An arc screen turns with a welding positioner's frame and ends in a wing on each side. This part is the wing's bottom edge. Measured from the turning axis, an inner post ends at 1,270 mm and an outer post of 50 mm wide box tube has its outer edge at 1,725 mm; the outer post's lower end may be cut to suit. The wing's lowest edge lies 725 mm above the floor, and a steel sheet of 5.7 kg begins 50 mm higher. Someone may lean on the outer corner with 100 N, square to the screen. Spatter and dust reach it. Two a machine, 120 a year.

Box tube gives a closed, straight edge that the sheet can be welded to, and needs only sawing. I use 50 by 25 mm S235 tube with 2 mm walls, its 50 mm side upright to fill the height below the sheet.

The rail is 455 mm long. Its inner end is cut square and butts against the inner post. The outer end is mitred at 45 degrees to meet the outer post, so the corner has no open tube end to collect dust, and the weld runs right round it.

A 100 N push at the corner bends the rail across its thin side: 100 × 455 = 45.5 N m, or about 20 MPa, even if the sheet and the outer post give no help.

CAD program (CadQuery, mm):

```python
"""Wing rail. x runs from the wing's outer edge toward the turning axis; +y points down when it is fitted."""

import cadquery as cq

BEAM_WALL = 6
BEAM_OUT = 1210
SWING = 1725
SCREEN_TUBE = (25, 50, 2)
WING_SHIM = 4
WING_Y = BEAM_OUT + WING_SHIM + BEAM_WALL
WING_W = SWING - WING_Y - 2 * SCREEN_TUBE[1]


def tube(wide, high, wall, length):
    """Box tube along x from 0; a mitre of 45 degrees leaves the +y side the longer."""
    bar = cq.Workplane("YZ").rect(wide, high).extrude(length).edges("|X").fillet(2 * wall)
    bore = (
        cq.Workplane("YZ")
        .rect(wide - 2 * wall, high - 2 * wall)
        .extrude(length)
        .edges("|X")
        .fillet(wall)
    )
    mitre = (
        cq.Workplane("XY")
        .polyline([(-1, wide / 2 + 1), (-1, -wide / 2 - 1), (wide + 1, -wide / 2 - 1)])
        .close()
        .extrude(high, both=True)
    )
    return bar.cut(bore).cut(mitre)


length = WING_W + SCREEN_TUBE[1]

result = tube(SCREEN_TUBE[1], SCREEN_TUBE[0], SCREEN_TUBE[2], length)
```
